Job: guide the piston rod of a hydropneumatic counterbalance where it leaves the cylinder's head, and close the groove of the rod seal behind it.

The rod is hard-chromed, 31.94 mm in diameter. The head is aluminium, with a seat of 45.0 mm, 10 deep. Behind the seat lies the seal, 32 x 42 x 7, which goes in first through the same bore. In front is an oil chamber of 48 mm. The oil stands at up to 146 bar, with relief at 210, on both faces of the piece.

The rod moves about 226 mm at up to 0.35 m/s. Its outer end turns on a self-aligning bearing, so side load is small. The piece must stay put without anything behind it but the seal groove's step. 300 a year.

A chromed rod sliding in oil under little side load suits a plain phosphor bronze ring. It is turned from hollow bar, with seat and bore in one chucking so that they run true to each other.

The outside is 45.06 mm, a press fit of 0.06 in the 45 mm seat, and needs no ring or screw to hold it. The bore is 32.06 mm, which gives 0.12 mm on the rod's diameter before pressing; the fit takes up part of this.

It is 10 mm long and fills the seat, so its rear face closes the seal's groove. Chamfers of 0.5 mm lead it into the head and the rod into it.

The part in build123d (millimetres):

```python
"""Rod bush."""

import math
from collections import namedtuple
from build123d import *

UP = (0, 0, 1)
DRILL_POINT, HSS_POINT, REAM_STOCK = 140, 118, 0.5
Seat = namedtuple("Seat", "at way d depth core lead", defaults=(0, 0))  # round recess; core: what is open before; lead: chamfer of a fit
Drilled = namedtuple("Drilled", "at way d depth tap thread pitch", defaults=(0, 0, 0))


class Gland(Seat):
    """A seal's seat: its lead-in lies 30 degrees to the axis."""


class Reamed(Drilled):
    """A dowel's hole, H7."""


def spun(profile, at=(0, 0, 0), way=UP):
    """A (radius, height) profile revolved about 'way'."""
    section = Face(Wire.make_polygon([(r, 0, z) for r, z in profile]))
    return Solid.revolve(section, 360, Axis.Z).moved(Plane(at, z_dir=way).location)


def lead_depth(seat):
    return seat.lead / math.tan(math.radians(30 if isinstance(seat, Gland) else 45))


def cutter(cut):
    r = cut.d / 2
    if isinstance(cut, Seat):
        mouth = [(r + cut.lead, 0), (r, -lead_depth(cut))] if cut.lead else [(r, 0)]
        return spun([(0, 0), *mouth, (r, -cut.depth), (0, -cut.depth)], cut.at, cut.way)
    if isinstance(cut, Reamed):
        drill = r - REAM_STOCK / 2
        return spun([(0, 1), (r, 1), (r, -cut.depth), (drill, -cut.depth), (0, -cut.depth - drill / math.tan(math.radians(HSS_POINT / 2)))], cut.at, cut.way)
    mouth = [(cut.tap / 2, 1), (cut.tap / 2, -cut.thread), (r, -cut.thread)] if cut.tap else [(r, 1)]
    point = r / math.tan(math.radians(DRILL_POINT / 2)) if cut.d <= 25 else 0
    return spun([(0, 1), *mouth, (r, -cut.depth), (0, -cut.depth - point)], cut.at, cut.way)


def machine(cuts):
    """Takes the seats, then the holes, out of the part that is being built."""
    for kind in (Seat, Drilled):
        if tools := [cutter(cut) for cut in cuts if isinstance(cut, kind)]:
            add(tools, mode=Mode.SUBTRACT)


TIGHT = 0.02  # on the diameter of a light press fit; ground seats that drive have twice as much, turned ones three times or more


def stepped(outside, bore=(), lead=0.5):
    """A profile from (diameter, from, to) steps outside and inside; each corner that stands out has a lead-in chamfer."""
    inside = [(d / 2, z) for d, *ends in bore for z in ends] or [(0, outside[0][1]), (0, outside[-1][2])]
    corners = [Vector(d / 2, z) for d, *ends in outside for z in ends] + [Vector(p) for p in inside[::-1]]
    profile = []
    for before, p, after in zip(corners[-1:] + corners, corners, corners[1:] + corners[:1]):
        stands_out = (p - before).cross(after - p).Z > 0 and p.X > 0 and min((p - before).length, (after - p).length) > 2.5 * lead
        profile += [p + (q - p).normalized() * lead for q in (before, after)] if stands_out else [p]
    return [(round(p.X, 4), round(p.Y, 4)) for p in profile]


def ring_profile(bore, outside, width, lead=0.5):
    return stepped([(outside, 0, width)], [(bore, 0, width)], lead)


PISTON_ROD_D = 32
ROD_BUSH_D = 45
ROD_BUSH_Z = (360, 370)
ROD_BUSH_PROFILE = ring_profile(PISTON_ROD_D + 0.06, ROD_BUSH_D + 3 * TIGHT, ROD_BUSH_Z[1] - ROD_BUSH_Z[0])
profile = ROD_BUSH_PROFILE
cuts = ()
grooves = ()

with BuildPart() as piece:
    with BuildSketch(Plane.XZ):
        Polygon(*profile, align=None)
        for root, z0, z1 in grooves:
            with Locations((root / 2, z0)):
                Rectangle(root, z1 - z0, align=Align.MIN, mode=Mode.SUBTRACT)
    revolve(axis=Axis.Z)
    machine(cuts)

result = piece.part
```
